An optical disc mould runs at 120 °C on a press platen that is kept at 40 °C. A sheet behind its moving half has to hold the heat back and pass on the clamp force.
- Heat into the platen: at most 400 W, including what leaks through bolts and centre.
- Clamp force: 300 kN.
- The mould's rear face is 296 × 190 mm. Positions are in mm from its centre.
- M12 platen bolts pass at (±140, ±70).
- The face has M4 threads at (±140, ±86) for the sheet. Nothing may stand proud towards the platen.
- A 40 mm press ram works through the centre.
- Keys reach the mould's inner screws through 7.5 mm holes at (±47.4, ±47.4).
- Up to 35 mm of the press's shut height is free for it.
- 40 sheets a year.

Heat sets the thickness. G10 glass laminate conducts about 0.3 W/mK, and the sheet covers 0.052 m². At 5 mm it passes 0.3 × 0.052 × 80 / 0.005 = 250 W, which leaves 150 W for the bolts and the centre. At 3 mm the sheet alone would pass 416 W.

The clamp force spreads to 300,000 / 52,000 = 5.8 N/mm² on average, which is low for this laminate.

The sheet is routed from flat stock to 296 × 186 mm, so it stays 2 mm inside the mould's long edges. The centre hole is 50 mm across and gives the ram 5 mm all round. Bolt holes are 13 mm. The key holes repeat the mould's 7.5 mm, so the inner screws can be reached with the sheet in place.

Four countersunk M4 screws hold it. Their 9.4 mm countersinks take the heads below the surface, and the platen meets only laminate.

The model, in build123d:

```python
"""Moving insulation."""

from collections import namedtuple
from math import cos, radians, sin, tan
from build123d import *

FRONT = (0, 0, 1)
TOP = (0, 1, 0)
BOTTOM = (0, -1, 0)
FAR = (1, 0, 0)
THREADS = {"M4": (4, 0.7, 3.3), "M5": (5, 0.8, 4.2), "M6": (6, 1, 5), "M8": (8, 1.25, 6.8), "M8x1": (8, 1, 7),
           "M10": (10, 1.5, 8.5), "M12": (12, 1.75, 10.2), "M16": (16, 2, 14), "M20x1.5": (20, 1.5, 18.5),
           "M30x1.5": (30, 1.5, 28.5), "R1/8": (9.73, 0.907, 8.8), "R1/4": (13.16, 1.337, 11.8), "R3/8": (16.66, 1.337, 15)}
Holes = namedtuple("Holes", "name side places d depth thread tapped cbore csink flat reamed",
                   defaults=(None, 0, None, 0, False, False))


def polar(radius, angle):
    return radius * cos(radians(angle)), radius * sin(radians(angle))


def corners(u, v):
    return [(u, v), (-u, v), (-u, -v), (u, -v)]


def level(points, z):
    return [(u, v, z) for u, v in points]


END = 148
HALF = 95
SHEET_T = 5
SHEET_SIZE = (2 * END, 2 * HALF - 4)
BOLT_U, BOLT_V, BOLT_HOLE = 140, 70, 13  # M12 on the platen's grid of 70
PLATEN_BOLTS = corners(BOLT_U, BOLT_V)
SHEET_SCREWS = corners(BOLT_U, 86)
MIRROR_SCREWS = [polar(67, a) for a in range(45, 360, 90)]
KEY_HOLE = 7.5  # a key reaches the moving mirror's screws from behind; undone, they jack the mirror out
RAM_HOLE_D = 50
SHEET_CORNER = 3
KEY_HOLES = [Holes("key holes", FRONT, level(MIRROR_SCREWS, SHEET_T), KEY_HOLE, SHEET_T, flat=True)]
SHEET_HOLES = [Holes("platen bolts", FRONT, level(PLATEN_BOLTS, SHEET_T), BOLT_HOLE, SHEET_T, flat=True),
               Holes("screws", FRONT, level(SHEET_SCREWS, SHEET_T), 4.5, SHEET_T, csink=9.4, flat=True)]
UP = (Align.CENTER, Align.CENTER, Align.MIN)
DOWN = (Align.CENTER, Align.CENTER, Align.MAX)


def facing(point, side):
    """A place whose z points to that side and whose y points up, where it can."""
    across = FAR if side in (TOP, BOTTOM) else Vector(TOP).cross(Vector(side))
    return Plane(point, across, side).location


def drill(rows):
    """Cuts holes into the piece that is being built."""
    for hole in rows:
        with Locations(*[facing(point, hole.side) for point in hole.places]):
            Cylinder(hole.d / 2, hole.depth, align=DOWN, mode=Mode.SUBTRACT)
            if not hole.flat:
                with Locations((0, 0, -hole.depth)):
                    Cone(0, hole.d / 2, hole.d / 2 * tan(radians(20)), align=DOWN, mode=Mode.SUBTRACT)
            if hole.thread:
                Cylinder(THREADS[hole.thread][0] / 2, hole.tapped, align=DOWN, mode=Mode.SUBTRACT)
            if hole.cbore:
                Cylinder(hole.cbore[0] / 2, hole.cbore[1], align=DOWN, mode=Mode.SUBTRACT)
            if hole.csink:
                Cone(0, hole.csink / 2, hole.csink / 2, align=DOWN, mode=Mode.SUBTRACT)


with BuildPart() as sheet:
    Box(*SHEET_SIZE, SHEET_T, align=UP)
    chamfer(sheet.edges().filter_by(Axis.Z), SHEET_CORNER)
    Hole(RAM_HOLE_D / 2)
    drill(SHEET_HOLES + KEY_HOLES)

result = sheet.part
```
